Solid copper wires of 0.40 to 0.64 mm, in insulation of 0.8 to 1.2 mm, are pushed sideways into this contact by hand levers with up to 46 N each; it must cut through to the copper, hold it gas-tight and carry 1.5 A to a 1.05 mm plated hole in a 1.6 mm board. Heights count from the board's rear face: a plastic slot 2.8 × 0.6 mm surrounds the contact up to 2.3 mm, the wire's centre comes to rest between 3.2 and 4.1 mm, and the wire holder's pocket, 2.7 × 1.0 mm, ends at 6.0 mm. Neighbours stand 3.2 mm apart, there is 1.0 mm of room beyond the board's front, and 8,000,000 are needed a year.

The joint relies on lasting spring force, which phosphor bronze gives; tin protects it. At eight million a year it is a flat blank from a progressive die, with no bends.

Strip of 0.4 mm allows a slot of 0.33 mm, 0.83 of the thickness, which a punch can still make. The slot is narrower than the thinnest copper. A V mouth, 1.3 mm wide and 1.1 mm deep, centres the wire and leads it in. The slot runs from 1.3 to 4.7 mm above the board, so even the highest wire sits 0.6 mm past the throat. The prongs taper towards their tips, from 2.6 to 1.8 mm overall.

Shoulders take the push: 46 N on about 0.48 mm² is 96 MPa, which the board can bear. Below them, a slit eye 1.1 mm wide measures 1.17 mm across its corners, so it squeezes by 0.12 mm in the hole and needs no solder.

The model, in OpenSCAD:

```openscad
// IDC.

$fn = 96;

BOARD_T = 1.6;
TAIL_OUT = 0.8;
IDC_T = 0.4;
IDC_W = 2.6;
IDC_L = 5.8;
IDC_BASE = 1.3;
IDC_TIP_W = 1.8;
IDC_R = 0.1;
IDC_SLOT = 0.33;  // the wire seats 1.9 to 2.8 from the slot's root
IDC_MOUTH = 1.3;
IDC_MOUTH_L = 1.1;
EYE_W = 1.1;  // press-fit tail, 0.12 over its hole across the corners
EYE_NECK = 1.0;
EYE_LAND = 0.5;

function unit(v) = v / norm(v);

// A closed outline from its right half; each point is [x, y, corner radius].
function mirrored(half) = concat(
    half,
    [for (i = [len(half) - 1 : -1 : 0]) [-half[i][0], half[i][1], half[i][2]]]
);

// The arc of radius r that rounds corner b between its neighbours a and c.
function corner(a, b, c, r) =
    let (
        u = unit(a - b),
        v = unit(c - b),
        h = acos(u * v) / 2,
        centre = b + unit(u + v) * r / sin(h),
        start = b + u * r / tan(h) - centre,
        a0 = atan2(start[1], start[0]),
        sweep = sign(cross(b - a, c - b)) * (180 - 2 * h),
        n = max(2, ceil($fn * abs(sweep) / 360))
    )
    [for (i = [0 : n]) centre + r * [cos(a0 + sweep * i / n), sin(a0 + sweep * i / n)]];

function xy(p) = [p[0], p[1]];

function rounded(pts) =
    let (n = len(pts))
    [for (i = [0 : n - 1])
        each pts[i][2] > 0
            ? corner(xy(pts[(i + n - 1) % n]), xy(pts[i]), xy(pts[(i + 1) % n]), pts[i][2])
            : [xy(pts[i])]];

// From the tail's point past the eye and round one prong into the slot, then its mirror image;
// the shoulders stand on the board, at y = 0.
idc_outline = mirrored([
    [IDC_T / 2, -BOARD_T - TAIL_OUT, IDC_R],
    [EYE_NECK / 2, -BOARD_T, IDC_R],
    [EYE_W / 2, (-BOARD_T - EYE_LAND) / 2, IDC_R],
    [EYE_W / 2, (EYE_LAND - BOARD_T) / 2, IDC_R],
    [EYE_NECK / 2, 0, IDC_R],
    [IDC_W / 2, 0, IDC_R],
    [IDC_W / 2, IDC_BASE, IDC_R],
    [IDC_TIP_W / 2, IDC_L, IDC_R],
    [IDC_MOUTH / 2, IDC_L, IDC_R],
    [IDC_SLOT / 2, IDC_L - IDC_MOUTH_L, 0],
    [IDC_SLOT / 2, IDC_BASE, 1.5 * IDC_R]
]);

module fork() {
    polygon(rounded(idc_outline));
}

module eye() {
    translate([0, -BOARD_T / 2, 0])
        linear_extrude(height = 2 * IDC_T, center = true)
            hull()
                for (s = [-1, 1])
                    translate([0, s * (BOARD_T - IDC_SLOT) / 2])
                        circle(d = IDC_SLOT);
}

difference() {
    linear_extrude(height = IDC_T, center = true)
        fork();
    eye();
}
```
